Give M6 threads a hold on a 2.5 mm aluminium sleeve, 139.5 mm in outside radius, round an underwater vehicle. At two places an eye bolt with an 8 mm stud and an 11 mm collar lifts half of the 60 kg vehicle, about 300 N; at a third an M6 x 20 screw holds a zinc anode 14 mm thick that must have bare metal contact. The sleeve has a 7 mm hole at each place, can be reached from outside only and is painted together with what is welded to it, and 360 pieces are needed a year for use in sea water.

The sheet alone would hold only two and a half turns of an M6 thread. A turned boss 9 mm high gives the eye bolt's 8 mm stud its full length, and the anode's screw reaches 6 mm into it. It is 14 mm across, so the bolt's 11 mm collar sits fully on it.

The foot flares to 20 mm through a 45° cone. This moves the weld away from the thread and spreads the pull over more of the thin sheet. On the sleeve's curve the foot's edge stands off by less than 0.4 mm, which the weld closes.

The material is 5052-H32, the sleeve's kind of alloy: it welds without trouble and sets up no corrosion cell with it. The stainless steel eye bolts and screw would set one up in sea water, so they go in with threadlocker, which keeps the sea out of the threads. The bore runs right through, so the tap runs out into the sleeve's hole. Before painting, the threads are plugged and the end face of the anode's boss is masked, so that the zinc lies on bare metal.

The part in CadQuery (millimetres):

```python
"""Eye boss."""

import cadquery as cq

EYE_BOSS_R = 7
EYE_BOSS_H = 9
EYE_FLARE = 3

EYE_BOSS = [
    (0, 3),
    (0, EYE_BOSS_R + EYE_FLARE),
    (1, EYE_BOSS_R + EYE_FLARE),
    (1 + EYE_FLARE, EYE_BOSS_R),
    (EYE_BOSS_H - 1, EYE_BOSS_R),
    (EYE_BOSS_H, EYE_BOSS_R - 1),
    (EYE_BOSS_H, 3),
]

result = cq.Workplane("XY").polyline(EYE_BOSS).close().revolve(360, (0, 0, 0), (1, 0, 0))
```
